When a 50 g walking toy stands on its left foot, this bar keeps it from falling inward: it must touch the floor at least 5 mm past the toy's middle, some 13 mm ahead of the crank axle, and may carry the full 0.5 N there. Measured from the middle toward the left, the sole has 2 mm holes at 15 mm (4 mm ahead of the axle) and 13.4 mm (4 mm behind it), starting 1.3 mm above the floor and usable to heights of 3 and 3.5 mm; a 4.6 mm ring surrounds the first. From 1.6 mm ahead of the axle to 5.35 mm behind it, the sole leaves a recess 1.3 mm high, from 12.05 to 15.75 mm left of the middle; farther ahead, the room below the ring is open to the sides. The toe's side stands at 17.6 mm. The right foot's bar circles this one in each stride, so from the tip to 7 mm left of the middle it must stay under 2 mm high and 2 mm wide. A child fits it without glue; 200,000 are needed yearly.

The crossing zone allows only a slim bar, so it is 1.8 mm wide and 1.8 mm high there, with its top edges chamfered to give the other bar more room. It reaches 6.6 mm past the middle.

The slim part is stressed most where it ends, 15.3 mm from the tip. There 0.5 N gives 7.7 N·mm, and the chamfered section's modulus is 0.69 mm³, so the stress is about 11 MPa. ABS carries that, and the tip gives by about 0.4 mm. From there the bar rises to a hump about 4 mm high, because the bending keeps growing toward the foot.

An arm leads back to a 1.3 mm tongue under the sole. Two 2 mm pegs on it, 8.2 mm apart, stop the bar from turning. They point up, so floor force under the tongue pushes them home. Force at the tip pries instead: over the ring's inner edge, 19.3 mm from the tip and 2.3 mm from the first peg, 0.5 N pulls on that peg with about 4 N. Its lands touch the hole over some 1.5 mm²; at 20 MPa, half of ABS's yield stress, and a friction of 0.3 they hold about 9 N. That is an estimate, so measure the pull on moulded parts before release.

The underside is flat and serves as the parting. The whole shape then lifts out of one mould half.

CAD program (CadQuery, mm):

```python
"""Left front bar."""

import math
import cadquery as cq

DRAFT = 1  # degrees
LEAD_IN = 0.3
CRUSH, LAND = 0.1, 0.3  # a fixed peg grips by lands of this width, which overlap by CRUSH on the diameter and give to size
CORE_PLAY = 0.1  # between the lands it is so much clear
PLAY = 0.2  # the room for the sole's ring is so much wider than the ring
PEG = 2.0
ANKLE_Z = 3
SOLE_HOLES = [(13.4, 4), (13.2, 9.4)]
SOLE_HOLE_Z = 3.5
BAR_PEGS = [(15, -4), (14.6, 15)]
LUG_Z = 1.3
RING_R = 2.3
BAR_TONGUE = (1.2, 15.6)  # it lies under the sole and carries a second peg: how far it passes the peg, and its outer edge
BAR_Y, BAR_WIDTH, BAR_HEIGHT, BAR_TIP = (-14.2, 19.3), 1.8, (1.8, 1.4), (-6.6, -4)  # front and rear
BAR_CHAMFER = 0.55  # the bars of the two feet circle each other 1.4 apart or more
BAR_ROOT, BAR_ROOT_Z = (8.4, 12.2, 16.9), 4.2


def block(x0, x1, y0, y1, height, radius=0):
    """A drafted block on the ground, widest at its foot."""
    outline = cq.Sketch().rect(x1 - x0, y1 - y0)
    if radius:
        outline = outline.vertices().fillet(radius)
    return (
        cq.Workplane("XY", origin=((x0 + x1) / 2, (y0 + y1) / 2, 0))
        .placeSketch(outline)
        .extrude(height, taper=DRAFT)
    )


def peg(at, d, start, end):
    """A straight pin with a lead-in at its end."""
    return (
        cq.Workplane("XY", origin=(*at, start))
        .circle(d / 2)
        .extrude(end - start)
        .faces(">Z")
        .chamfer(LEAD_IN)
    )


def ribbed(at, d, start, end):
    """A peg that grips a hole of diameter d by four lands."""
    plane = cq.Workplane("XY", origin=(*at, start))
    cross = plane.rect(2 * d, LAND).extrude(end - start).union(
        plane.rect(LAND, 2 * d).extrude(end - start, combine=False)
    )
    lands = peg(at, d + CRUSH, start, end - 0.05).intersect(cross)
    return peg(at, d - CORE_PLAY, start, end).union(lands)


which = 0

y, height, tip, (x, ring) = BAR_Y[which], BAR_HEIGHT[which], BAR_TIP[which], BAR_PEGS[which]
rise, crest, root = BAR_ROOT
outer, inner = y, y + BAR_WIDTH
hump_plan = [(rise - 0.5, outer + 0.1), (root - 0.05, outer + 0.1), (root - 0.05, inner + 0.6), (crest, inner + 0.6),
             (rise - 0.5, inner - 0.1)]
hump_front = [(rise - 1, -1), (rise - 1, height - 0.9), (crest, BAR_ROOT_Z), (root + 1, BAR_ROOT_Z - 0.8), (root + 1, -1)]

# the bar, rounded at its tip and chamfered round its top
lean = height * math.tan(math.radians(DRAFT))
sections = [
    cq.Sketch()
    .rect(root - tip - 2 * by, BAR_WIDTH - 2 * by)
    .vertices("<X")
    .fillet(max(0.6 - by, 0.1))
    .moved(cq.Location(cq.Vector(0, 0, z)))
    for z, by in ((0, 0), (height - BAR_CHAMFER, lean), (height, lean + BAR_CHAMFER))
]
bar = (
    cq.Workplane("XY", origin=((tip + root) / 2, (outer + inner) / 2, 0))
    .placeSketch(*sections)
    .loft(ruled=True)
)

# the hump at its root
hump_side = (
    cq.Workplane("XZ", origin=(0, y + 6, 0))
    .polyline(hump_front)
    .close()
    .extrude(10)
    .edges(">Z")
    .fillet(2)
)
hump = (
    cq.Workplane("XY")
    .polyline(hump_plan)
    .close()
    .extrude(BAR_ROOT_Z + 0.5, taper=DRAFT)
    .intersect(hump_side)
)
bar = bar.union(hump).union(block(x - 1.7, root - 0.1, inner - 0.5, ring, ANKLE_Z))

# the room for the sole's ring, widest at its top
depth = ANKLE_Z + 0.5 - LUG_Z
room = (
    cq.Workplane("XY", origin=(x, ring, LUG_Z))
    .circle(RING_R + PLAY / 2 - depth * math.tan(math.radians(DRAFT)))
    .extrude(depth, taper=-DRAFT)
)
bar = bar.cut(room)

# the lug and the tongue, from the first peg to beyond the second
lug = cq.Workplane("XY", origin=(x, ring, 0)).circle(RING_R).extrude(LUG_Z, taper=DRAFT)
(second_x, second_y), (past, edge) = SOLE_HOLES[which], BAR_TONGUE
tongue = block(second_x - past, edge, ring, second_y + past, LUG_Z, 0.5)
bar = bar.union(lug).union(tongue)

for at, top in (((x, ring), ANKLE_Z), (SOLE_HOLES[which], SOLE_HOLE_Z)):
    bar = bar.union(ribbed(at, PEG, 0.5, top))

result = bar
```
